A double-acting air cylinder, 80 mm in bore and working at up to 8 bar, needs the tube in which its piston runs. Counted from either end, a cap's 79.9 mm spigot enters 9 mm and carries an O-ring between 3 and 5.65 mm; between the spigots a piston body 25 mm thick, with a rubber ring and a plastic guide strip, travels 65 mm and needs 2 mm to spare. Four M8 tie rods clamp the caps onto the tube's ends with 25 kN in all and leave 95 mm between them across the diagonal; the air carries oil mist, the outside gets wet, and the yearly need is 800.

Two spigots of 9 mm, the 25 mm piston, 65 mm of travel and 2 mm to spare add up to a length of 110 mm. I use drawn aluminium tube, which does not rust, with the ends turned. The bore is honed for the piston's seal and anodised, since bare aluminium would wear under the guide strip.

Air pressure asks little of the 3 mm wall: 0.8 × 40/3 = 11 N/mm². The clamping decides it. Each end has a lead-in, 1.2 mm deep and 2.5 mm long, so that the O-rings and the piston's seal slide in without being cut. It stops short of the O-ring's groove at 3 mm, so the ring seals on the full bore.

The lead-in leaves an end face 1.8 mm wide, or 476 mm², and 25 kN presses on it with 53 N/mm². A wall of 1.5 mm would leave a face of 0.3 mm at about 320 N/mm², and the tube's end would yield.

The part in OpenSCAD (millimetres):

```openscad
// Barrel.

$fn = 192;

CYLINDER_D = 80;
BARREL_D = 86;
BARREL_L = 110;
LEAD_IN = [1.2, 2.5];

r = CYLINDER_D / 2;
wide = LEAD_IN[0];
long = LEAD_IN[1];

module barrel() {
    rotate_extrude()
        polygon([
            [r + wide, 0],
            [BARREL_D / 2, 0],
            [BARREL_D / 2, BARREL_L],
            [r + wide, BARREL_L],
            [r, BARREL_L - long],
            [r, long]
        ]);
}

barrel();
```
